Eight gears a year, please, all to one drawing. Each swings an arm of a folding mouth on a small floating robot, and the arms work in mirrored pairs.

Datum is the gear's axis, a fixed 2 mm pin, and the arm's top face. The gear lies on that face, and a deck is 3.5 mm above it. A 2 mm steel peg stands up out of the arm, 5.46 mm from the axis. It drives the arm and runs on through the gear into a slot in the deck, which stops the travel. One gear of each pair is driven by a 67-tooth gear, module 0.4, 20°, at 22 mm. The pair mesh with each other at 17.2 mm, and their pegs must always stand as mirror images.

Travel is 67°, back and forth, slowly. At a stop the teeth may see 19 N and the peg 30 N. It runs damp and without grease, and should be light.

Both centre distances call for 43 teeth: 17.2/0.4, and 2 × 22/0.4 - 67. The gear is turned from acetal, which runs dry in damp air, and hobbed on its bore. It is 3 thick, which leaves 0.5 of end float under the deck.

One drawing can serve both hands only if the peg is placed from a tooth. I put its hole a quarter of a pitch, 90/43 = 2.1°, from a tooth's centre. In a mirrored pair the two quarters add up to half a pitch, so a tooth meets a gap.

The bore is 2.03, to turn on the pin, and the peg's hole is 1.97, to grip. Both have lead-ins below, where pin and peg enter. At the stop, 30 N on 2 × 3 mm is 5 MPa, and the tooth root sees about 19/(3 × 0.4 × 0.4) = 40 MPa, which acetal bears. Four 3.5 mm holes lighten the web away from the peg.

The model, in CadQuery:

```python
"""Arm gear."""

from math import acos, cos, degrees, hypot, pi, radians, sin, tan
import cadquery as cq

PRESS_HOLE = 1.97
SLIP_HOLE = 2.03
LEAD_IN = 0.3
FILM = 0.3
CREASE_T, CREASE_R = 0.3, 0.6
PANEL_BACK = CREASE_R + CREASE_T + FILM  # from the gear's axis to the near side of the arm, which is ARM_T thick
ARM_T = 2
PEG_X = 5
FEED_MODULE = 0.4
ARM_TEETH = 43
FEED_GEAR_T = 3
BACKLASH = 0.06
ARM_GEAR_HOLES, ARM_GEAR_HOLE_D, ARM_GEAR_HOLE_R = (72, 144, 216, 288), 3.5, 4.7


def polar(radius, angle, centre=(0, 0)):
    return centre[0] + radius * cos(radians(angle)), centre[1] + radius * sin(radians(angle))


PEG_Y = PANEL_BACK + ARM_T / 2
PEG_REACH = hypot(PEG_X, PEG_Y)
ARM_PEG = polar(PEG_REACH, -90 / ARM_TEETH)


def entry_hole(body, diameter, centre):
    """A hole with a lead-in at its mouth."""
    x, y = centre
    underside = cq.Workplane("YX")
    return body.copyWorkplane(underside).pushPoints([(y, x)]).cskHole(diameter, diameter + 2 * LEAD_IN, 90)


def gear_outline(module, teeth):
    """20 degree involute teeth, one of them on +x."""
    pitch = module * teeth / 2
    base, tip, root = pitch * cos(radians(20)), pitch + module, pitch - 1.25 * module
    involute = lambda r: tan(acos(base / r)) - acos(base / r)
    half = lambda r: degrees((pi * module / 2 - BACKLASH) / (2 * pitch) + involute(pitch) - involute(max(r, base)))
    outline = cq.Workplane("XY").moveTo(*polar(root, -half(root)))
    for k in range(teeth):
        at = 360 * k / teeth
        rising, falling = ([polar(r, at + way * half(r)) for r in (root, pitch, tip)] for way in (-1, 1))
        outline = outline.threePointArc(rising[1], rising[2]).lineTo(*falling[2]).threePointArc(falling[1], falling[0])
        if k < teeth - 1:
            outline = outline.lineTo(*polar(root, at + 360 / teeth - half(root)))
    return outline.close()


gear = gear_outline(FEED_MODULE, ARM_TEETH).extrude(FEED_GEAR_T)
gear = entry_hole(gear, SLIP_HOLE, (0, 0))
gear = entry_hole(gear, PRESS_HOLE, ARM_PEG)
gear = (
    gear.copyWorkplane(cq.Workplane("XY", origin=(0, 0, FEED_GEAR_T)))
    .pushPoints([polar(ARM_GEAR_HOLE_R, angle) for angle in ARM_GEAR_HOLES])
    .hole(ARM_GEAR_HOLE_D)
)

result = gear
```
